The leg of an outdoor drying rack swings on this part every time the rack is folded. It passes through a bracket with two cheeks, each with a 10 mm reamed hole, whose outer faces are 33.4 mm apart before powder coating. Between them is the leg's steel sleeve, also bored 10 mm, with a nylon washer at each end. The leg's 25 mm post and the two 1 mm washers leave 0.4 mm between the bare cheeks, as room for the powder on the post and on the cheeks' inner faces. Those washers should be nipped lightly, so that the leg neither rattles nor binds, however hard the nut is tightened. The far end takes a standard M8 lock nut, up to 9.2 mm high overall, over a 1.6 mm washer with an 8.4 mm bore. A push at the foot can put 4.1 kN across the part. Two go in each rack, so 40,000 a year, and nothing limits the room outside the cheeks.

A shoulder bolt settles the nip by its own length. The shoulder is 33.3 mm long, 0.1 mm less than the width over the bare cheeks. That alone would leave 0.3 mm of play, and the powder closes it. Cheeks, post and nylon washers add up to 33 mm bare; six coats of the usual 0.06 to 0.08 mm, two of them on the cheeks' outer faces, make that 33.36 to 33.48 mm. At nominal sizes the nip is thus 0.06 to 0.18 mm, and coats thinner than 0.05 mm would let the leg rattle. The washer cannot pass over it, so the nut seats there after drawing the cheeks in slightly, and further tightening cannot crush the hinge.

The shoulder is 9.92 mm in diameter, a greased running fit in the 10 mm holes, and the leg turns on plain metal instead of thread. In double shear it sees 4,100 / (2 × 77) = 27 MPa.

The bolt is 47 mm long under the head. Past the washer and nut that leaves at least 2.9 mm, so the nut's locking ring is fully engaged. The head is a low M8 button with a 5 mm hexagon socket, smooth to brush against.

C10C is cold headed to shape, the thread is rolled, and the bolt is zinc plated.

The model, in CadQuery:

```python
"""Pivot bolt. A shoulder bolt: it is plain through the sleeve and both cheeks."""

import math

import cadquery as cq

TUBE = 25
SCREW = 6
BOLT = 8
BOLT_HEAD = 4.4
BOLT_L = 47
KEY = {SCREW: 4, BOLT: 5}  # ISO 2936 hexagon keys
SLEEVE_BORE = 10
JOURNAL_D = SLEEVE_BORE - 0.08  # the shoulder runs greased in the sleeve
SPACER = 1
SHEET = 3
BRACKET_IN = TUBE + 2 * SPACER + 0.4  # room for four coats of powder
BRACKET_OUT = BRACKET_IN + 2 * SHEET
SHOULDER_L = BRACKET_OUT - 0.1  # the nut seats on it as the coated cheeks nip the nylon washers


def make_screw(d, head, length):
    """ISO 7380 button head."""
    rim = 1.75 * d / 2
    screw = (
        cq.Workplane("XZ")
        .moveTo(0, head)
        .lineTo(0.4 * d, head)
        .radiusArc((rim, 0.5), 1.1 * d)
        .lineTo(rim, 0)
        .lineTo(d / 2, 0)
        .lineTo(d / 2, -length)
        .lineTo(0, -length)
        .close()
        .revolve(360, (0, 0, 0), (0, 1, 0))
    )
    socket = (
        cq.Workplane("XY")
        .workplane(offset=head)
        .polygon(6, KEY[d] / math.cos(math.pi / 6))
        .extrude(-d / 3)
    )
    return screw.cut(socket)


shoulder = cq.Workplane("XY").circle(JOURNAL_D / 2).extrude(-SHOULDER_L)
bolt = make_screw(BOLT, BOLT_HEAD, BOLT_L).union(shoulder)

result = bolt
```
